This piece joins a crawler's gearbox to its motor plate. It shows when the body is off and should look like a truck's bell housing.

Datum: the spur shaft's axis at the plate's rear face; (left, up) in mm.

- Shaft: 6 mm, stepped down for a 5 × 10 × 4 bearing flush with the datum face; the plate covers the bearing's outer ring.
- Gearbox face: 55 behind, with a 9.64 recess, 1.4 deep, on the axis. Two M3 screws project 7 mm at (9.7, 3.3) and (−8.7, 4.3).
- Plate: 3.04 thick; 3.2 locating holes at (±12, 9.8); M2 screws reach 6.5 mm past it at (±17, 20.3) and (22.5, −14).
- Motor: 35.8 across, 53 long, behind the plate at (−11.5, −24).
- Frame: a flat 1.8 above the axis, with M3 holes 30 each side, 4 behind the plate.
- Load: 27 N of tooth force at stall; 160 g motor.
- 5,000 a year.

A cone suits both the looks and the job: wide at the plate, narrow at the gearbox. I mould it in glass-filled nylon, drawn toward the gearbox end.

It tapers from 48.4 mm across to about 15. The wide end is hollow, with a 2.2 mm outer wall round a hub for the bearing, so it should not sink badly. The tail is thicker, 4 mm round the shaft's bore and 5 where it meets the cone, and may show shallow sinks. The gate therefore belongs at that end, to keep it packed while it sets. Its stub would hold the housing off the gearbox, so the face between them must gain a dimple 0.6 mm deep for it; as drawn, that face is flat. Five ribs along the cone stiffen it and end in mock bolts, though the ear on the left all but swallows one.

The motor lies partly inside the cone's outline, so I cut a channel for it. The channel is 37.5 mm across at the gearbox end and narrows with draft, which leaves about 0.3 mm round the can at the plate and 0.85 at the tail.

A 9.6 mm spigot centres the housing on the gearbox and takes the shear off the two M3 screws. Two tapered 3.1 mm pegs place the motor plate, and the M2 screws bite in holes 7.5 mm deep. Two 3 mm ears rest on the frame's flat. Their screw holes cross the draw, so the mould needs a side core for each.

The part in build123d (millimetres):

```python
"""Bell housing. X points forward, from the gearbox to the plate, Y left and Z up; the brief's datum is at (101, 0, 121.2)."""

from functools import cache
from math import acos, atan2, cos, degrees, hypot, radians, sin, sqrt, tan
from build123d import *

DRAFT = 0.6
M2, M3 = 2, 3
PILOT = {M2: 1.6, M3: 2.5}  # cored for thread-forming screws
CLEAR = {M2: 2.3, M3: 3.2}
BEARING_D = 10
BEARING_W = 4
BEARING_LIP = 8.4
SEAT_D = BEARING_D - 0.03
LEAD_IN = 0.3
SPIGOT_H = 1.2
MODULE = 25.4 / 32
PINION = 15
SPUR = 52
TOP = 18
IDLER = 26
FRONT_GEAR = 24
TOP_AT = (0, 121.2)
MOTOR_Y = -11.5
TO_MOTOR, TO_IDLER, TO_FRONT = (MODULE * n / 2 for n in (PINION + SPUR, TOP + IDLER, TOP + FRONT_GEAR))
MOTOR_AT = (MOTOR_Y, TOP_AT[1] - sqrt(TO_MOTOR**2 - MOTOR_Y**2))
PLATE_X = 101
PLATE_T = 3.04
CASE_X = 41
BELL_R, BELL_SPIGOT, BELL_SCREWS = 24.2, 9.6, [(9.7, 124.5), (-8.7, 125.5)]
SPUR_SCREWS = [(17, 141.5), (-17, 141.5), (22.5, 107.2)]
PLATE_DOWELS, DOWEL_D = [(12, 131), (-12, 131)], 3.1
BELL_EAR, BELL_SEAM = (97, 30), 70.7
MOTOR_D = 35.8
SERVO_DECK = 123
X, Y, Z = Vector(1, 0, 0), Vector(0, 1, 0), Vector(0, 0, 1)
AXES = {"x": (Plane.YZ, X), "y": (Plane.XZ, Y), "z": (Plane.XY, Z)}
CUT = Mode.SUBTRACT


def polar(r, angle, at=(0, 0)):
    return at[0] + r * cos(radians(angle)), at[1] + r * sin(radians(angle))


def rounded(corners, closed=True):
    """Lines through corners (u, v) or (u, v, radius), and the arcs that round them."""
    points, stops, edges = [Vector(c[0], c[1]) for c in corners], [], []
    for i, corner in enumerate(corners):
        p = points[i]
        if len(corner) < 3 or not corner[2]:
            stops.append((p, None, p))
            continue
        a, b = (points[i - 1] - p).normalized(), (points[(i + 1) % len(points)] - p).normalized()
        half = acos(a.dot(b)) / 2
        run = corner[2] / tan(half)
        stops.append((p + a * run, p + (a + b).normalized() * (corner[2] / sin(half) - corner[2]), p + b * run))
    for i, (start, middle, end) in enumerate(stops):
        if middle is not None:
            edges.append(Edge.make_three_point_arc(start, middle, end))
        following = stops[(i + 1) % len(stops)][0]
        if (closed or i + 1 < len(stops)) and (following - end).length > 1e-6:
            edges.append(Edge.make_line(end, following))
    return Wire(edges)


def outline(*corners):
    return Face(rounded(corners))


def plate(u0, u1, v0, v1, r=0):
    return outline((u0, v0, r), (u1, v0, r), (u1, v1, r), (u0, v1, r))


def band(*circles):
    """What a band encloses that runs anticlockwise round circles (u, v, radius)."""
    ways = [degrees(atan2(b[1] - a[1], b[0] - a[0]) - acos((a[2] - b[2]) / hypot(b[0] - a[0], b[1] - a[1]))) for a, b in zip(circles, circles[1:] + circles[:1])]
    edges = []
    for i, c in enumerate(circles):
        following, sweep = circles[(i + 1) % len(circles)], (ways[i] - ways[i - 1]) % 360
        if c[2]:
            edges.append(Edge.make_three_point_arc(*(polar(c[2], ways[i - 1] + sweep * k / 2, c) for k in range(3))))
        edges.append(Edge.make_line(polar(c[2], ways[i], c), polar(following[2], ways[i], following)))
    return Face(Wire(edges))


def prism(axis, start, end, face, draft=0):
    """A sketch in (y, z), (x, z) or (x, y), drawn along the third axis; draft narrows it toward the end."""
    plane, way = AXES[axis]
    solid = Solid.extrude((plane * face).moved(Location(way * start)), way * (end - start))
    if draft:
        walls = [f for f in solid.faces() if abs(f.normal_at().dot(way)) < 0.5]
        solid = solid.draft(walls, Plane(way * start, z_dir=way * (end - start)), draft)
    return solid


def pad(axis, start, end, face, draft=0, mode=Mode.ADD):
    add(prism(axis, start, end, face, draft), mode=mode)


def blade(axis, start, end, face, true_at, pull, mode=Mode.ADD):
    """A lug that stands across the mould's pull: its cheeks close in along the pull and have their size at true_at."""
    solid = prism(axis, start, end, face)
    cheeks = [f for f in solid.faces() if abs(f.normal_at().dot(AXES[axis][1])) > 0.999]
    add(solid.draft(cheeks, Plane(true_at, z_dir=pull), DRAFT), mode=mode)


def pin(at, way, d, length, draft=0):
    plane = Plane(at, z_dir=way)
    return Solid.make_cone(d / 2, d / 2 - length * tan(radians(draft)), length, plane) if draft else Solid.make_cylinder(d / 2, length, plane)


def boss(at, way, d, length, draft=0):
    add(pin(at, way, d, length, draft))


def hole(at, way, d, depth, draft=0):
    add(pin(at, way, d, depth, draft), mode=CUT)


def deep_pilot(at, way, size, depth):
    """A screw's cored hole with draft; it has the pilot's size where the screw bites."""
    hole(at, way, PILOT[size] + 0.1, depth, DRAFT)


def turned(*profile, at=Plane.XY, mode=Mode.ADD):
    """Revolves corners (radius, height) about the plane's normal."""
    add(at * Solid.revolve(Plane.XZ * outline(*profile), 360, Axis.Z), mode=mode)


def bearing_bore(at, way, d=SEAT_D, depth=BEARING_W):
    """A seat with its lead-in; for an MR105, unless other sizes are given."""
    r = d / 2
    turned((0, 0), (r + LEAD_IN, 0), (r, LEAD_IN), (r, depth), (0, depth), at=Plane(at, z_dir=way), mode=CUT)


def spigot(at, way, d):
    """It stands in the next moulding's recess, places it and takes the shear off the screws."""
    turned((0, 0), (d / 2, 0), (d / 2, SPIGOT_H - LEAD_IN), (d / 2 - LEAD_IN, SPIGOT_H), (0, SPIGOT_H), at=Plane(at, z_dir=way))


def bearing_seat(at, face, way, through=False):
    """A pocket for an MR105 from a face, and the relief behind it that clears the inner ring."""
    bearing_bore((face, *at), way)
    hole((face, *at), way, BEARING_LIP, 7 if through else BEARING_W + 0.2)


def spine():
    """The rib along the top of the tail, in line with the gearbox's own."""
    return band((0, TOP_AT[1] + 6.5, 1.3), (0, TOP_AT[1] + 8.8, 1.3))


@cache
def make_bell_housing():
    axis, tail = Plane((0, *TOP_AT), x_dir=Y, z_dir=X), CASE_X + 5
    with BuildPart() as part:
        turned((0, PLATE_X), (BELL_R, PLATE_X), (BELL_R - 0.3, PLATE_X - 4), (9, 79), (8.8, BELL_SEAM), (7.8, BELL_SEAM), (7.4, tail), (0, tail), at=axis)
        pad("x", 79, tail, spine(), DRAFT)
        spigot((tail, *TOP_AT), -X, BELL_SPIGOT)
        for a in (50, 90, 130, 10, -30):
            add(bell_rib(a))
        for at in BELL_SCREWS:
            pad("x", 90, tail, band((*at, 3.1), (*TOP_AT, 3.1)), DRAFT)
        for y, z in SPUR_SCREWS:
            pad("x", PLATE_X, PLATE_X - 7.5, band((y, z, 2.5), (0.7 * y, 0.7 * z + 0.3 * TOP_AT[1], 2.4)))
        for s in (1, -1):
            pad("x", PLATE_X, PLATE_X - 8, plate(s * 20, s * (BELL_EAR[1] + 3.5), SERVO_DECK, SERVO_DECK + 3))
            hole((BELL_EAR[0], s * BELL_EAR[1], SERVO_DECK), Z, CLEAR[M3], 3)
        with BuildPart(mode=CUT):
            turned((7.3, PLATE_X), (BELL_R - 2.2, PLATE_X), (BELL_R - 2.4, PLATE_X - 3.2), (9.4, 82.6), (7.6, 82.6), at=axis)
            for at in PLATE_DOWELS:
                hole((82, *at), X, 5, PLATE_X - 82, DRAFT)
        for at in PLATE_DOWELS:
            boss((PLATE_X, *at), X, DOWEL_D, PLATE_T - 0.4, 1)
        hole((tail, *MOTOR_AT), X, MOTOR_D + 1.7, PLATE_X - tail, DRAFT)
        bearing_seat(TOP_AT, PLATE_X, -X)
        hole((PLATE_X - BEARING_W, *TOP_AT), -X, BEARING_LIP, PLATE_X - tail, 0.9)
        for at in BELL_SCREWS:
            deep_pilot((tail, *at), X, M3, 12)
            hole((88, *at), -X, 3.4, 28.5, DRAFT)
        for at in SPUR_SCREWS:
            hole((PLATE_X, *at), -X, PILOT[M2], 7.5)
    return part.part


def bell_rib(angle):
    with BuildPart() as rib:
        blade("z", -0.8, 0.8, outline((PLATE_X - 4, 5), (PLATE_X - 4, 23.4), (74, 11.4), (BELL_SEAM, 10.8), (BELL_SEAM, 5)), (80, 0, 0), -X)
        boss((PLATE_X - 4, 21.6, 0), -X, 3.6, 4, 2)  # a mock bolt
    return rib.part.rotate(Axis.X, angle).moved(Location((0, *TOP_AT)))


result = make_bell_housing()
```
